An engine hood on a sprayer is a bent skin, open at both ends. A frame in each end gives it shape and holds an end cover. One design should serve both ends. Datum: middle of the hood's foot, in mm.
- Skin: 1.5 thick, 420 wide and 365 high outside, upper corners cut 60 across by 105 down.
- Skin screws, 23 in from the end: sides at heights 25, 133, 238; slants 22 and 99 up from the lower corner; top at 0 and ±128.
- Cover screws: x ±195 at heights 20, 130, 255; x 0 and ±143 at height 350.
- It stands on two 50 wide tubes at x ±180. Fixings lie 25 outside the hood's end: one M8 at the front, two tapping screws ±14 at the rear.
- Someone may lean on top with 300 N.
- Heat and vibration from the engine.
- 400 a year.

A flat hoop with bent tabs does all the jobs in one blank. The 2 mm DC01 web follows the hood's outline, about 25 mm wide, and stays open in the middle for the machinery.

Thirteen tabs, one for each skin screw, bend into the hood and lie against the inside of the skin. Two feet bend the other way, onto the tubes, where their fixings can be reached from outside. Each foot has both the M8 hole and the two screw holes, so the same rib fits front and rear.

With 300 N in the middle of the 300 mm top, and its ends taken as free to turn, bending is 300 x 300 / 4 = 22,500 N mm on 200 mm³, or 113 MPa, which soft sheet stands: DC01 yields at 140 MPa or more. Skin and cover screws cut their own threads in 3.8 mm pilots, so there are no loose nuts to hold inside the hood.

The part in CadQuery (millimetres):

```python
"""Hood rib. Its origin is the middle of the hood's foot, and heights run along y. The web lies on z = 0; the tabs rise into the hood, the feet point out of it."""

from math import atan2, pi, tan
import cadquery as cq

X, Y, Z = cq.Vector(1, 0, 0), cq.Vector(0, 1, 0), cq.Vector(0, 0, 1)
CLEAR = {3: 3.4, 5: 5.5, 6: 6.6, 8: 9, 10: 11, 12: 13.5}  # clearance holes
PILOT = 3.8
RAIL = (30, 50, 2.5, 4)
SKID = (50, 25, 2, 3)
DECK_L = 1350
DECK_TOP = 880
INNER_Y = DECK_L / 2 - RAIL[0]
END_Y = INNER_Y + RAIL[0] / 2
ENGINE_SKIDS = (235, 595)
SKID_TOP = DECK_TOP + SKID[1]
HOOD_X = 415
HOOD_W = 420
HOOD_Y0 = -635
HOOD_TOP = 1270
HOOD_CHAMFER = (60, 105)
HOOD_T = 1.5
HOOD_H = HOOD_TOP - SKID_TOP
RIB_T, RIB_W, TAB_W, TAB_SCREW, TAB_L = 2, 30, 30, 23, 35
SIDE_SCREWS, CHAMFER_SCREWS, TOP_SCREWS, FOOT_W, FOOT_HOLE = (25, 133, 238), (22, 99), (-128, 0, 128), 46, -END_Y - HOOD_Y0
COVER_SCREWS = [(x, z) for x in (-195, 195) for z in (20, 130, 255)] + [(x, 350) for x in (-143, 0, 143)]


def flange(a, b, end, t):
    """A flange on the edge a-b of a sheet that lies on z = 0, to the edge's right, bent up or down to the height end with inside radius t."""
    way = cq.Vector(b) - cq.Vector(a)
    outer, inner, bend = (0, t, 2 * t) if end > 0 else (t, 0, -t)
    return (
        cq.Workplane(cq.Plane(origin=a, xDir=way.cross(Z), normal=way * -1))
        .moveTo(-1, outer)
        .lineTo(0, outer)
        .tangentArcPoint((2 * t, bend), relative=False)
        .lineTo(2 * t, end)
        .lineTo(t, end)
        .lineTo(t, bend)
        .tangentArcPoint((0, inner), relative=False)
        .lineTo(-1, inner)
        .close()
        .extrude(-way.Length)
    )


def chamfered(width, height, chamfer, inset=0, foot=0):
    """An outline with its upper corners cut, anticlockwise from the foot on the right, drawn in by inset."""
    slant = atan2(chamfer[0], chamfer[1])
    right = [(width / 2 - inset, foot), (width / 2 - inset, height - chamfer[1] - inset * tan(slant / 2)),
             (width / 2 - chamfer[0] - inset * tan(pi / 4 - slant / 2), height - inset)]
    return right + [(-x, z) for x, z in right[::-1]]


def hood_outline(inset=0, foot=0):
    return chamfered(HOOD_W, HOOD_H, HOOD_CHAMFER, inset, foot)


def hood_screws():
    """Each screw through the hood's skin: its place on the outline, and the outward direction."""
    foot, knee, top = (cq.Vector(p) for p in hood_outline()[:3])
    slant = (top - knee).normalized()
    right = [(foot + Y * z, X) for z in SIDE_SCREWS] + [(knee + slant * s, slant.cross(Z)) for s in CHAMFER_SCREWS]
    left = [(cq.Vector(-p.x, p.y, 0), cq.Vector(-n.x, n.y, 0)) for p, n in right]
    return right + left + [(cq.Vector(x, HOOD_H, 0), Y) for x in TOP_SCREWS]


t, edge = RIB_T, HOOD_T + 2 * RIB_T
rib = (
    cq.Workplane("XY")
    .polyline(hood_outline(edge, 2 * t)).close()
    .polyline(hood_outline(RIB_W, RIB_W)).close()
    .extrude(t)
)

for p, n in hood_screws():
    root, along = p - n * edge, Z.cross(n) * (TAB_W / 2)
    screw = cq.Workplane(cq.Plane(origin=p + Z * TAB_SCREW, xDir=Z, normal=n)).circle(PILOT / 2).extrude(-edge)
    rib = rib.union(flange(root - along, root + along, TAB_L, t)).cut(screw)

for x in (s - HOOD_X for s in ENGINE_SKIDS):
    rib = rib.union(flange((x - FOOT_W / 2, 2 * t, 0), (x + FOOT_W / 2, 2 * t, 0), FOOT_HOLE - 14, t))
    foot_holes = (
        cq.Workplane("XZ", origin=(x, -1, 0))
        .pushPoints([(0, FOOT_HOLE)]).circle(CLEAR[8] / 2)
        .pushPoints([(-14, FOOT_HOLE), (14, FOOT_HOLE)]).circle(CLEAR[5] / 2)
        .extrude(-2 * t)
    )
    rib = rib.cut(foot_holes)

rib = rib.cut(cq.Workplane("XY").pushPoints(COVER_SCREWS).circle(PILOT / 2).extrude(t))

result = rib
```
